Cables and a 46 mm pellet hose rise from a chain beside a gantry bridge, then turn inward over its top. A welded duct guards them, and this part forms its front and rear walls. Datum is the lower corner at the bridge's end plate. The chain's centre is 172 mm out and its edge 282 mm out. The bridge's top is 660 mm up, and the hose needs a 150 mm bend radius.

A floor closes the bottom, a folded sheet lid wraps round the outer edge, and two 25.4 mm square bars join the walls, 40 and 180 mm up. The bridge accelerates at 2 to 3 m/s². Yearly need: twenty.

The wall has to enclose a path that starts well out from the bridge and ends above it. It is a flat S235 blank, laser-cut from 4.76 mm plate, which is thick enough to weld to the end plate, floor and bars without a flange.

At the bottom it reaches 337 mm out, 55 mm beyond the chain's edge. That width is kept for 220 mm, past both cross bars. The outer edge then slopes inward to 137 mm at the top, because the cables turn toward the bridge there and no longer need the room.

The top is 716 mm up. This leaves a mouth of about 56 mm above the bridge, enough for the 46 mm hose. The outer corners are rounded by 4 mm so that the folded lid lies against them. Front and rear walls are the same piece.

CAD program (FreeCAD, mm):

```python
"""Duct side, drawn lying flat. The origin is the lower corner at the end plate; y runs up, and -x runs out from the bridge."""

import FreeCAD as App
import Part
from FreeCAD import Vector

PLATE_5 = 4.76
PLATE_13 = 12.7
BEAM_Z = 2790
BEAM_END = 3505
DUCT_OUT, DUCT_KNEE, DUCT_TOP, DUCT_TOP_X = 3855, 3010, 3506, 3655

DUCT_LINE = [(BEAM_END + PLATE_13 - x, z - BEAM_Z) for x, z in ((BEAM_END + PLATE_13, DUCT_TOP), (DUCT_TOP_X, DUCT_TOP), (DUCT_OUT, DUCT_KNEE), (DUCT_OUT, BEAM_Z))]

points = [Vector(x, y, -PLATE_5 / 2) for x, y in DUCT_LINE + [(0, 0)]]
part = Part.Face(Part.makePolygon(points + points[:1])).extrude(Vector(0, 0, PLATE_5))
corners = [e for e in part.Edges if e.BoundBox.ZLength > 1 and e.CenterOfMass.x < -1 and e.CenterOfMass.y > 1]
part = part.makeFillet(4, corners)

result = part
Part.show(result)
```
